Boards lie on this table while a horizontal machine bores their edges and ends.

Millimetres; F is forward of the column way's face, heights are above the floor.

- Slide underneath: its seat is 138 wide, reaches F110 and travels from 760 to 849. It has 9 mm holes at F55 and F92, 45 off centre, in a 14 mm shelf.
- The working surface must travel from 787 to 876.
- Way: 100 wide, reaching F16, with its top at 775. The table must pass over it.
- Miter gauge: a dovetail bar, 25.2 wide at the top, 9.5 deep, 60° flanks. It runs across the table at F129, and also in from the front on the centre line.
- Loads: the clamp, 1,933 N down at F63 on the centre line; boards up to 300 N.
- Room: up to F370.
- Dusty air; 300 a year.

The travel asked for puts the working surface 27 mm above the slide's seat. Except at the rear edge, that whole depth is solid iron over the slide. The clamp presses there, between the two rows of screws, so its 1,933 N goes straight down and doesn't bend the overhanging deck.

Grey iron, sand cast, gives pad, deck and ribs in one piece. The table is 400 × 250 mm. Outside the pad the deck is 16 mm thick, with ribs and rim down to 48 mm. The casting is stress relieved, then milled, and its top is ground so that boards lie flat.

The dovetail slots are 25.4 mm wide at the mouth, 0.2 mm over the bar. They leave 6.5 mm of deck, and a rib runs under the cross slot. At the rear, a relief 114 mm wide thins the pad to 10 mm, which clears the way's top by 2 mm at the lowest setting. The M8 threads are 17 mm deep and stop short of the surface.

The part in CadQuery (millimetres):

```python
"""Table.

The origin is the middle of the working surface, at F129 on the centre line; x runs to the rear and z up.
COLUMN_FACE, WAY_X, SLIDE_X and TABLE_X count from a point 53.88 behind the way's face instead.
"""

from math import radians, tan
import cadquery as cq

BOTH = (-1, 1)
PITCH = {4: 0.7, 5: 0.8, 6: 1, 8: 1.25, 10: 1.5, 12: 1.75, 14: 2}
PLAY = 0.05
DRAFT = 2
CUTTER_R = 9.5
DRILL_POINT, TAP_LEAD = 0.3, 2  # diameters that a drill's point is long; pitches drilled under a tap
OUTER_DRAFT = 1
CAST_R = 3
STOCK = 2.5
END_T = 15.88
COLUMN_T = 35
RIM = 8
COLUMN_FACE = -END_T - COLUMN_T
WAY_PAD_T = 3
FLANK = tan(radians(30))
SLIDE_W = 138
TABLE_X = -183
TABLE_L = 250
TABLE_W = 400
TABLE_T = 48
TABLE_DECK, TABLE_PAD_T, TABLE_PAD_W, TABLE_PAD_L, TABLE_BOLT_X, TABLE_BOLT_Y, TABLE_TAP = 16, 27, 170, 115, (-55, -92), 45, 17
WAY_RELIEF_L, WAY_RELIEF_W, WAY_RELIEF_DECK = 13, 114, 10  # the lowered table passes over the way's top
MITER_W, MITER_DEPTH = 25.4, 9.5
WAY_X = COLUMN_FACE - WAY_PAD_T
SLIDE_X = WAY_X - PLAY


def centred(width, middle=0):
    return middle - width / 2, middle + width / 2


def oblong(xs, ys, z):
    """A workplane at the middle of the oblong, with the oblong's length and width."""
    plane = cq.Workplane("XY", origin=(sum(xs) / 2, sum(ys) / 2, z))
    return plane, xs[1] - xs[0], ys[1] - ys[0]


def pocket(xs, ys, depth):
    """A cast pocket that narrows upwards from the table's underside."""
    plane, length, width = oblong(xs, ys, -TABLE_T)
    sketch = cq.Sketch().rect(length, width).vertices().fillet(6)
    return plane.placeSketch(sketch).extrude(depth, taper=DRAFT).faces(">Z").edges().fillet(CAST_R)


def milled(xs, ys, z, depth):
    plane, length, width = oblong(xs, ys, z)
    return plane.rect(length, width).extrude(depth).edges("|Z").fillet(CUTTER_R)


def dovetail(plane, mouth, depth, length):
    top, bottom = mouth / 2, mouth / 2 + depth * FLANK
    return plane.polyline([(top, 0), (bottom, -depth), (-bottom, -depth), (-top, 0)]).close().extrude(length)


def core_d(d, pitch=None):
    return round(d - (pitch or PITCH[d]) + 0.01, 1)


def tap(d, depth):
    """Blind threads, with the drilled hole under them."""
    core = core_d(d)
    drilled = depth + TAP_LEAD * PITCH[d]
    return (
        cq.Workplane("XZ")
        .polyline([
            (0, 0),
            (d / 2, 0),
            (d / 2, depth),
            (core / 2, depth),
            (core / 2, drilled),
            (0, drilled + DRILL_POINT * core),
        ])
        .close()
        .revolve(360, (0, 0), (0, 1))
    )


table_pad = (TABLE_L / 2 - TABLE_PAD_L, TABLE_L / 2), centred(SLIDE_W + 2 * CAST_R)
way_relief = (TABLE_L / 2 - WAY_RELIEF_L, TABLE_L), centred(WAY_RELIEF_W)
table_taps = [(x + SLIDE_X - TABLE_X, s * TABLE_BOLT_Y, -TABLE_PAD_T) for x in TABLE_BOLT_X for s in BOTH]


def table_casting():
    x, y, pad = TABLE_L / 2 - RIM, TABLE_W / 2 - RIM, table_pad[0][0] - RIM
    inner = TABLE_PAD_W / 2 + RIM
    edge = TABLE_W / 2
    top = edge - TABLE_DECK * tan(radians(OUTER_DRAFT))
    bottom = edge - (TABLE_T - TABLE_DECK) * tan(radians(OUTER_DRAFT))
    # the mould parts under the deck
    casting = (
        cq.Workplane("YZ", origin=(-TABLE_L / 2, 0, 0))
        .polyline([
            (-top, 0),
            (-edge, -TABLE_DECK),
            (-bottom, -TABLE_T),
            (bottom, -TABLE_T),
            (edge, -TABLE_DECK),
            (top, 0),
        ])
        .close()
        .extrude(TABLE_L)
    )
    for ys in ((-y, -inner), (inner, y)):
        for xs in ((-x, -RIM / 2), (RIM / 2, x)):
            casting = casting.cut(pocket(xs, ys, TABLE_T - TABLE_DECK))
    casting = casting.cut(pocket((-x, pad - RIM), centred(TABLE_PAD_W), TABLE_T - TABLE_DECK))
    return casting.cut(pocket((pad, TABLE_L), centred(TABLE_PAD_W), TABLE_T - TABLE_PAD_T - STOCK))


table = (
    table_casting()
    .cut(milled((table_pad[0][0], TABLE_L), table_pad[1], -TABLE_T, TABLE_T - TABLE_PAD_T))
    .cut(milled(*way_relief, -TABLE_PAD_T, TABLE_PAD_T - WAY_RELIEF_DECK))
    .cut(dovetail(cq.Workplane("XZ", origin=(0, TABLE_W / 2, 0)), MITER_W, MITER_DEPTH, TABLE_W))
    .cut(dovetail(cq.Workplane("YZ", origin=(-TABLE_L / 2, 0, 0)), MITER_W, MITER_DEPTH, TABLE_L / 2))
)
for at in table_taps:
    table = table.cut(tap(8, TABLE_TAP).translate(at))

result = table
```
